We need something to guide and hold the battery sideways in a warehouse robot. The battery is 226 mm wide, 208 long and 195 high, weighs 19 kg, and has 4 mm radii on its lower edges. It slides in lengthwise from the rear.

Take the battery's centre on the steel base plate as datum. Under it the plate has an opening 166 mm wide and 138 long. Separate stops stand 104.5 mm ahead of and behind the datum, and a strap holds the battery down. Caster supports on both sides leave 244 mm clear between them. Allow for side knocks of 1 g, about 190 N. The base plate belongs to a welded, painted steel frame. Dry hall, 300 a year.

The battery has to slide in freely and then stay put sideways; the stops and the strap do the rest. A plain channel does that: one laser-cut strip of 2.66 mm S235 with two bends, welded to the base plate and painted with the frame.

Inside it is 228 mm wide, 1 mm clear of the battery on each side. Outside it is 233.3 mm, which leaves over 5 mm to each caster support. The inner bend radius of 2.7 mm is smaller than the battery's 4 mm edge, so the battery sits flat on the floor.

The walls are 28 mm high. If one wall takes the whole 190 N near its top, it bends at about 190 × 25 / (192 × 2.66² / 6) = 21 MPa. The channel is 192 mm long, so its ends stay 8.5 mm short of the stops. Both ends are open, but the floor's rear edge stands 2.66 mm above the base plate, so the battery's front end is lifted onto it before the battery slides in.

CAD program (CadQuery, mm):

```python
"""Battery tray. A channel, from which the battery slides out to the rear."""

import cadquery as cq

BATTERY = (226, 208, 195)
BATTERY_TRAY_T = 2.66

x = BATTERY[0] / 2 + BATTERY_TRAY_T + 1
length = BATTERY[1] - 16
height = 28
r = 2.7  # inside the bends

inside = (
    cq.Workplane("XY", origin=(0, 0, BATTERY_TRAY_T))
    .box(2 * (x - BATTERY_TRAY_T), length, height - BATTERY_TRAY_T, centered=(True, True, False))
    .edges("|Y and <Z")
    .fillet(r)
)

result = (
    cq.Workplane("XY")
    .box(2 * x, length, height, centered=(True, True, False))
    .edges("|Y and <Z")
    .fillet(r + BATTERY_TRAY_T)
    .cut(inside)
)
```
